Where a vacuum valve's shaft leaves the 20 mm thick rim, a part must seal both shaft and rim to 1e-8 Pa m³/s of helium and centre the air drive's housing. Measured from a flat on the rim, a 17 mm bore runs inward to a bush that ends 20.3 mm deep and must be kept in; the shaft, turning 90 degrees, is 12 mm in diameter from 20 to 2.3 mm deep and 10 mm with keyways further out, and it presses with 40 N on an 18 mm washer that needs a face 5 mm outside the flat, while the housing offers a 34 mm bore that reaches 5.3 mm out. The line's flanges lie 10 mm above and 15 mm below the shaft's axis and reach 3 mm beyond the flat; the part goes on over the shaft's outer end, stays in for a 120 °C bake at 1e-5 Pa, and is needed 300 times a year.

Between a 12 mm journal and a 17 mm bore there is 2.5 mm a side for seals and metal. An outer O-ring groove in the same plane as an inner one would leave no wall, as their floors are 14.7 and 14.8 mm across. The outer groove therefore sits nearer the vacuum end, and about 1.1 mm of metal remains behind the two inner ones. Their 1.8 mm cords are squeezed into 1.4 mm, or 22%. 

Outside the journal the bore narrows to 10.1 mm, which gives the washer a full face. The 34 mm collar centres the housing. Where the flanges reach, it is cut to 19.5 mm thick, 0.25 mm clear of the upper one; only its last 1.5 mm is fully round. Two sunk M3 screws sit beside the washer.

It is turned from aluminium bronze, then milled and drilled. The alloy has no zinc to evaporate in the bake, and should the steel shaft touch it, it does not gall as stainless would.

The part in build123d (millimetres):

```python
"""Gland. Seal cartridge; it holds the shaft between journal and thrust washer, and its collar centres the housing.

Z = 0 is its vacuum end, 20 mm inside the rim's flat; Z points outward and Y to the upper flange.
"""

from build123d import *

EDGE = 0.5  # edge chamfer
LEAD, LEAD_L = 0.4, 1  # lead-in for seals and press fits, a side and along
PLAY = 0.05
BUSH_PLAY = 0.1  # between the shaft and the narrow bore, on the diameter
END_PLAY = 0.3  # between faces that must not clamp
CLEAR = {2.5: 2.9, 3: 3.4, 4: 4.5, 5: 5.2, 6: 6.6}
SHAFT_RING = 11.8, 1.8, 14.8, 2.4  # squeezed 22%
GLAND_RING = 14.5, 1.5, 14.7, 2
BODY_D = 185
RIM_FLAT = 90
FLANGE_ROOM, NECK_T = 1, 19.5  # the collar is thinner than the rim as far out as a flange of 186 reaches
SHAFT_D = 10
JOURNAL_L = 17.7
GLAND_D, GLAND_L, GLAND_BORE, COLLAR_D, COLLAR_T = 17, 20, 12.2, 34, 5
GLAND_PITCH, GLAND_SINK_D, GLAND_SINK = 25, 6, 3.2  # two M3 screws
GLAND_SEAL, SHAFT_SEALS = 3, (7.5, 12)  # grooves, from the gland's vacuum end
GLAND_AT = RIM_FLAT - GLAND_L
COLLAR_STEP = BODY_D / 2 + FLANGE_ROOM - GLAND_AT
UP = (Align.CENTER, Align.CENTER, Align.MIN)
GLAND_SCREWS = (-GLAND_PITCH / 2, 0), (GLAND_PITCH / 2, 0)


def ring_groove(ring, face_d, at):
    """Cuts an O-ring's groove in a half section, from the face of that diameter."""
    _, _, floor_d, width = ring
    with Locations((face_d / 2, at)):
        Rectangle(abs(face_d - floor_d), width, mode=Mode.SUBTRACT)


r, collar, top = (GLAND_D - PLAY) / 2, (COLLAR_D - PLAY) / 2, GLAND_L + COLLAR_T
bearing, step = (SHAFT_D + BUSH_PLAY) / 2, JOURNAL_L + END_PLAY
with BuildPart() as gland:
    with BuildSketch(Plane.XZ):
        Polygon((GLAND_BORE / 2 + LEAD, 0), (r - LEAD, 0), (r, LEAD_L), (r, GLAND_L), (collar, GLAND_L), (collar, top - EDGE), (collar - EDGE, top),
                (bearing, top), (bearing, step), (GLAND_BORE / 2, step), (GLAND_BORE / 2, LEAD_L), align=None)
        ring_groove(GLAND_RING, GLAND_D, GLAND_SEAL)
        for at in SHAFT_SEALS:
            ring_groove(SHAFT_RING, GLAND_BORE, at)
    revolve(axis=Axis.Z)
    with GridLocations(0, NECK_T + COLLAR_D, 1, 2):
        Box(COLLAR_D, COLLAR_D, COLLAR_STEP, align=UP, mode=Mode.SUBTRACT)  # room for the line's flanges
    with Locations((0, 0, top)), Locations(*GLAND_SCREWS):
        CounterBoreHole(CLEAR[3] / 2, GLAND_SINK_D / 2, GLAND_SINK)

result = gland.part
```
